We need the rotating hub between a gear reducer and a 200 mm drive wheel. Distances are from the reducer's mounting face.

The reducer's shaft is 20 mm thick and ends at 50 mm. Its 6 mm key has round ends and lies from 17 to 47 mm. The shaft may carry torque only: 36 N m steady, 100 N m at peak. Two 6008 bearings, 40 mm bore, take the wheel's load, up to 1,300 N radial at 88 mm. They lie at 20 to 35 mm and 47 to 62 mm, with a sleeve between their inner rings. The bearings go into their housing first, and the hub is pressed in from the wheel side.

The wheel's web bears on the hub at 78 mm. It has a 50 mm bore and six 9 mm holes on a 72 mm circle, and it must come off without disturbing the bearings. The housing's bearing cap has a 62 mm bore and ends at 65 mm. Screw heads on the housing stand out to 68 mm, at radii above 47 mm. Quantity: 2,000 a year.

One turned piece joins shaft, bearings and wheel, so the wheel's load reaches the bearings without passing through the reducer.

The journals are 40.014 mm, to m5, for a press fit in the inner rings. A 48 mm shoulder stops the outer bearing. A circlip groove on the reducer side closes the stack of bearing, sleeve and bearing.

Peak torque puts 100 N m / 10 mm = 10 kN on the key. Over 24 mm of straight flank and 2.5 mm of contact height that is 167 MPa, so I choose C45, which yields at about 300 MPa. The keyway is broached through the full 70 mm.

The flange is 92 mm across. That leaves 6 mm outside the M8 threads and passes the housing's screw heads by 1 mm. It is 12 mm thick, which leaves 1 mm to the bearing cap, and tapped through. A 49.96 mm spigot centres the wheel, which comes off with six screws. The piece is blackened.

The model, in CadQuery:

```python
"""Wheel hub. z runs toward the wheel from the hub's reducer end, which lies 13 mm from the reducer's mounting face."""

import cadquery as cq

HUB_PROFILE = [(10.5, 0), (19.5, 0), (20.007, 0.5), (20.007, 5.15), (18.75, 5.15), (18.75, 7), (20.007, 7), (20.007, 49), (24, 49), (24, 53), (45.5, 53), (46, 53.5),
               (46, 64.5), (45.5, 65), (24.98, 65), (24.98, 69), (24, 70), (10.5, 70), (10.015, 69.5), (10.015, 0.5)]  # seat m5, bore F7


def keyway(bore, key, length):
    """A hub's keyway toward +x, to DIN 6885."""
    return cq.Workplane("XY").box(keyway_top(bore, key), key, length, centered=(False, True, False))


def keyway_top(bore, key):
    return bore / 2 + {4: 1.8, 5: 2.3, 6: 2.8, 8: 3.3}[key]


part = (
    cq.Workplane("XZ")
    .polyline(HUB_PROFILE)
    .close()
    .revolve(360, (0, 0), (0, 1))
    .cut(keyway(20, 6, 70))
)

WHEEL_BOLTS = cq.Workplane("XY", origin=(0, 0, 53)).polarArray(72 / 2, 30, 360, 6)
part = part.cut(WHEEL_BOLTS.circle(8 / 2).extrude(12))

result = part
```
